- Last gear and output shaft of a hobby servo; 1.6 N m at stall, 80 N sideways at the horn. 20,000 a year.
- Datum, mm: its axis, z 0 at the wheel's lower face, +y at mid travel.
- Driven by a PBT pinion: 10 teeth, module 1, 25°, shift +0.2, 17 away toward −y, z 0 to 8.4. Ratio 2.4:1, backlash 0.05.
- Bearings 9×17×4: lower, z −3.4 to 0.6, its outer ring held here; upper, z 14.6 to 18.6, its inner ring sliding on. End float 0.2.
- Horn: 19-tooth spline, 8.8 over 8, 4.5 long, ending at z 24.8; 3 mm thread-forming screw.
- Potentiometer shaft from below: 4 across, flat 1.5 from the axis toward +y, z 5.3 to 11.3. No play allowed.
- Fixed stops: radius 8.8 outward, from z 8.7 up, for a travel of ±99° about +y.
- A wheel of radius 11.55, on the pinion's axis, passes 5.45 from this part's axis, z 8.4 to 13.8.

One moulding joins gear, shaft and spline, so no joint has to pass the torque. The teeth carry 1.6 / 0.012 = 133 N, which calls for glass-filled nylon. At the spline's 8 mm root, torsion is about 16 × 1600 / (π × 8³) = 16 MPa.

The 24-tooth wheel is 8 mm wide. Under it a skirt, 20.8 mm across, takes the lower bearing's outer ring on six crush ribs. The upper journal is 8.98 mm, so that its bearing slides. Below it the shaft is 10.2 mm across, which makes a shoulder and still clears the passing wheel.

The socket follows the potentiometer's flat. Two ramps, 0.3 mm high at their ends, bite on it and take out the play. A lug 3 mm wide, reaching to radius 10.6, meets the stops.

The plastic enters through a ring gate on the shaft's end, so no weld line forms in the teeth. The gate is cut off, and the 2.4 mm screw pilot drilled.

CAD program (FreeCAD, mm):

```python
"""Output gear."""

import math
import FreeCAD as App
import Part
from FreeCAD import Vector

HEIGHT = 69
DRAFT, SHOW_DRAFT = 0.5, 1
LEAD_IN, BLEND = 0.3, 0.5
SLIP = 0.05  # play on each side in a moulded seat
CLOSE_PLAY, CRUSH, CRUSH_W = 0.02, 0.12, 0.4
MODULE, WHEEL, SHIFT, PRESSURE_ANGLE, BACKLASH = 1, 24, 0.2, 25, 0.05
PINION_BACKLASH = 0.02


def run(height, draft=DRAFT):
    """How far a drafted wall leans over that height."""
    return height * math.tan(math.radians(draft))


OUTPUT_Z, WHEEL_4_W, WEB_4_T, SKIRT_H, SKIRT_R = 44.2, 8, 2, 3.4, 10.4
SPLINE_TEETH, SPLINE_D, SPLINE_ROOT_D, SPLINE_L = 19, 8.8, 8, 4.5
HORN_PILOT_D = 2.4  # it runs through to the potentiometer's socket
BEARING_BORE, BEARING_D, BEARING_W = 9, 17, 4  # size 689
UPPER_BEARING_Z = 58.8
SHAFT_FLOAT = 0.2
RING_RELIEF_D = 15
SEAT_RIBS = 6
SHOULDER_D = 10.2
LUG_W = 3
LUG_R = 10.6
LUG_H = 4.8
POT_SHAFT_D = 4
POT_FLAT = 1.5
KEY_HOLE_Z, KEY_RIB_Z, KEY_RIB_H, KEY_RIB_PITCH = 57, 52, 0.3, 1.6
ORIGIN, UP = Vector(0, 0, 0), Vector(0, 0, 1)


def polar(r, angle):
    return Vector(r * math.cos(math.radians(angle)), r * math.sin(math.radians(angle)), 0)


def revolved(points):
    """Round feature about the upright. A point is (radius, z), or (radius, z, blend) at a rounded corner."""
    corners = [Vector(point[0], 0, point[1]) for point in points]
    ends, edges = [], []
    for k, point in enumerate(points):
        corner = corners[k]
        if len(point) == 2:
            ends.append((corner, corner))
            continue
        blend = point[2]
        before = (corners[k - 1] - corner).normalize()
        after = (corners[(k + 1) % len(corners)] - corner).normalize()
        middle = (before + after).normalize()
        half = before.getAngle(after) / 2
        setback = blend / math.tan(half)
        start, end = corner + before * setback, corner + after * setback
        edges.append(Part.Arc(start, corner + middle * (blend / math.sin(half) - blend), end).toShape())
        ends.append((start, end))
    for k in range(len(ends)):
        edges.append(Part.LineSegment(ends[k - 1][1], ends[k][0]).toShape())
    section = Part.Face(Part.Wire(Part.sortEdges(edges)[0]))
    return section.revolve(ORIGIN, UP, 360)


def drafted(points, start, end, angle=DRAFT):
    """The counterclockwise outline, raised from z = start to z = end, its walls leaning in by angle."""
    lean = run(end - start, angle)
    low, high = [], []
    for k, p in enumerate(points):
        d1 = (p - points[k - 1]).normalize()
        d2 = (points[(k + 1) % len(points)] - p).normalize()
        n1, n2 = Vector(-d1.y, d1.x, 0), Vector(-d2.y, d2.x, 0)
        inner = p + (n1 + n2) * (lean / (1 + n1.dot(n2)))
        low.append(Vector(p.x, p.y, start))
        high.append(Vector(inner.x, inner.y, end))
    faces = [Part.Face(Part.makePolygon([low[k - 1], low[k], high[k], high[k - 1], low[k - 1]])) for k in range(len(low))]
    faces += [Part.Face(Part.makePolygon(ring + ring[:1])) for ring in (low, high)]
    return Part.Solid(Part.Shell(faces))


def crush_ribs(d, ribs, z, height):
    """The ribs that grip a part of diameter d in its close seat."""
    rib = Part.makeBox(CRUSH_W, CRUSH_W, height, Vector((d - CRUSH) / 2, -CRUSH_W / 2, z))
    return [rib.rotated(ORIGIN, UP, k * 360 / ribs) for k in range(ribs)]


def teeth(count, shift, backlash, first):
    """Involute outline with full round roots; one tooth is centred on the angle first."""
    alpha, pitch = math.radians(PRESSURE_ANGLE), 360 / count
    base_r = MODULE * count / 2 * math.cos(alpha)
    tip_r, root_r = MODULE * (count / 2 + 1 + shift), MODULE * (count / 2 - 1.25 + shift)

    def roll(r):
        return math.acos(min(base_r / r, 1))

    def half(r):
        return (math.pi / 2 + 2 * shift * math.tan(alpha) - backlash / MODULE) / count + math.tan(alpha) - alpha - math.tan(roll(r)) + roll(r)

    def flank(r, side):
        return polar(r, side * math.degrees(half(r)))

    def bottom(r):
        """How deep the round goes that leaves both flanks tangentially at r."""
        gap = math.pi / count - half(r)
        return r * math.cos(gap) - r * math.sin(gap) * (1 - math.sin(gap + roll(r))) / math.cos(gap + roll(r))

    foot_r = min((root_r + MODULE * k / 200 for k in range(200)), key=lambda r: abs(bottom(r) - root_r))
    radii = [foot_r + (tip_r - foot_r) * k / 7 for k in range(8)]
    rising, falling = Part.BSplineCurve(), Part.BSplineCurve()
    rising.interpolate([flank(r, -1) for r in radii])
    falling.interpolate([flank(r, 1) for r in reversed(radii)])
    tooth = [
        rising.toShape(),
        Part.Arc(flank(tip_r, -1), Vector(tip_r, 0, 0), flank(tip_r, 1)).toShape(),
        falling.toShape(),
        Part.Arc(flank(foot_r, 1), polar(root_r, pitch / 2), polar(foot_r, pitch - math.degrees(half(foot_r)))).toShape(),
    ]
    return Part.Face(Part.Wire([edge.rotated(ORIGIN, UP, first + k * pitch) for k in range(count) for edge in tooth]))


def wheel_teeth(toward):
    """The stage's wheel, with a gap toward its pinion."""
    return teeth(WHEEL, -SHIFT, BACKLASH - PINION_BACKLASH, toward + 180 / WHEEL)


def flatted(z, height, play=0):
    """The potentiometer's shaft where it is flatted."""
    shaft = Part.makeCylinder(POT_SHAFT_D / 2 + play, height, Vector(0, 0, z))
    return shaft.cut(Part.makeBox(2 * POT_SHAFT_D, POT_SHAFT_D, height + 2, Vector(-POT_SHAFT_D, POT_FLAT + play, z - 1)))


def row(ways, pitch):
    return [(k - (ways - 1) / 2) * pitch for k in range(ways)]


top, shoulder_z, web_under = HEIGHT - OUTPUT_Z, UPPER_BEARING_Z - SHAFT_FLOAT - OUTPUT_Z, WHEEL_4_W - WEB_4_T
journal_r, seat_r, seat_top, spline_z = (BEARING_BORE - CLOSE_PLAY) / 2, (BEARING_D + CLOSE_PLAY) / 2, BEARING_W - SKIRT_H, top - SPLINE_L

gear = wheel_teeth(-90).extrude(Vector(0, 0, WHEEL_4_W))
gear = gear.fuse(revolved([
    (0, 0), (SHOULDER_D / 2 + 2 * BLEND, 0), (SHOULDER_D / 2 + 2 * BLEND, WHEEL_4_W),
    (SHOULDER_D / 2 + run(shoulder_z - WHEEL_4_W), WHEEL_4_W, BLEND), (SHOULDER_D / 2, shoulder_z),
    (journal_r, shoulder_z), (journal_r, shoulder_z + BEARING_W + SHAFT_FLOAT),
    (SPLINE_D / 2 + 0.02, spline_z), (0, spline_z)])).removeSplitter()
spline = [polar(d / 2, (k + part) * 360 / SPLINE_TEETH) for k in range(SPLINE_TEETH)
          for d, part in ((SPLINE_D, -0.12), (SPLINE_D, 0.12), (SPLINE_ROOT_D, 0.42), (SPLINE_ROOT_D, 0.58))]
gear = gear.fuse(drafted(spline, spline_z, top)).removeSplitter()
gear = gear.cut(revolved([(SPLINE_D / 2 - LEAD_IN, top), (SPLINE_D / 2 + LEAD_IN, top), (SPLINE_D / 2 + LEAD_IN, top - 2 * LEAD_IN)]))
gear = gear.cut(revolved([(0, top), (HORN_PILOT_D / 2 + LEAD_IN, top), (HORN_PILOT_D / 2, top - LEAD_IN),
                          (HORN_PILOT_D / 2, web_under), (0, web_under)]))

# Stop lug, toward +y at mid travel
lug = [Vector(-LUG_W / 2, SHOULDER_D / 2 - 1, 0), Vector(LUG_W / 2, SHOULDER_D / 2 - 1, 0),
       Vector(LUG_W / 2, LUG_R, 0), Vector(-LUG_W / 2, LUG_R, 0)]
gear = gear.fuse(drafted(lug, WHEEL_4_W, WHEEL_4_W + LUG_H)).removeSplitter()

# The lower bearing is pressed into a skirt under the teeth; above it lies the socket for the potentiometer's shaft
skirt = Part.makeCone(SKIRT_R - run(SKIRT_H, SHOW_DRAFT), SKIRT_R, SKIRT_H, Vector(0, 0, -SKIRT_H))
gear = gear.fuse(skirt).removeSplitter()
gear = gear.cut(revolved([
    (0, -SKIRT_H), (seat_r + LEAD_IN, -SKIRT_H), (seat_r, LEAD_IN - SKIRT_H), (seat_r, seat_top), (RING_RELIEF_D / 2, seat_top),
    (RING_RELIEF_D / 2 - LEAD_IN, web_under, BLEND), (POT_SHAFT_D / 2 + 0.5, web_under), (0, web_under + POT_SHAFT_D / 4)]))
rib_h = BEARING_W - 2 * LEAD_IN
gear = gear.multiFuse(crush_ribs(BEARING_D, SEAT_RIBS, seat_top - rib_h, rib_h)).removeSplitter()
gear = gear.cut(flatted(web_under, KEY_HOLE_Z - OUTPUT_Z - web_under, SLIP))

# Two ramps bite on the shaft's flat, so that the feedback has no play
flat, foot, end = POT_FLAT + SLIP, KEY_RIB_Z - OUTPUT_Z, KEY_HOLE_Z - OUTPUT_Z
ramps = []
for x in row(2, KEY_RIB_PITCH):
    side = x - CRUSH_W / 2
    ramp = Part.makePolygon([Vector(side, flat, foot), Vector(side, flat, end), Vector(side, flat - KEY_RIB_H, end), Vector(side, flat, foot)])
    ramps.append(Part.Face(ramp).extrude(Vector(CRUSH_W, 0, 0)))
gear = gear.multiFuse(ramps).removeSplitter()

result = gear
Part.show(result)
```
